- Two stays steady the two upright posts that carry a dryer's air valves. Each ties one post to a frame rail.
- From the rail's inner face to the post's face is 237 mm. The post is 51 mm square and the rail 152 mm high. The stay's centreline lies 1 mm above the rail's mid-height.
- The stays' centrelines are 280 mm apart. Midway between them, at the same height, stands a duct flange 260 mm across, which must stay clear.
- Valves and ducts, estimated at 140 kg, hang 0.19 m in front of the posts, and a cylinder pulls down with 633 N at 0.39 m. The stays hold this 1.08 m above the posts' feet: (1,370 × 0.19 + 633 × 0.39) ÷ 1.08 ÷ 2 = about 235 N of pull in each.
- Indoors, dry. 50 a year.

The duct flange decides the shape. Its edge comes within 10 mm of each stay's centreline, so a piece of the posts' 51 mm tube would run into it. A flat bar on edge, 6 mm thick, leaves 7 mm.

I saw it from 50 × 6 mm S235 bar, 237 mm long with square ends, and weld it to the rail and the post. There are no holes and no bends.

The pull is small: 235 N ÷ 300 mm² = 0.8 MPa. The 50 mm height is therefore not there for strength in tension. It gives a long upright seam at each end, which fits on the post's flat face and well within the rail's 152 mm, and it keeps the bar stiff against up and down movement as the cylinder reverses.

CAD program (OpenSCAD, mm):

```openscad
// Stand stay.

$fn = 96;

WIDTH = 1220;
RAIL_D = 76;
INSIDE_W = WIDTH - 2 * RAIL_D;
TOWER_X = -80;
LEG = 51;
VALVE_W = 240;
VALVE_PLATE_T = 6;
STAND_BOSS_L = 40;
STAND_X = TOWER_X - VALVE_W / 2 - VALVE_PLATE_T - STAND_BOSS_L - LEG / 2;
STAND_STAY = [50, 6];

module bar() {
    translate([0, -STAND_STAY[1] / 2, -STAND_STAY[0] / 2])
        cube([INSIDE_W / 2 + STAND_X - LEG / 2, STAND_STAY[1], STAND_STAY[0]]);
}

bar();
```
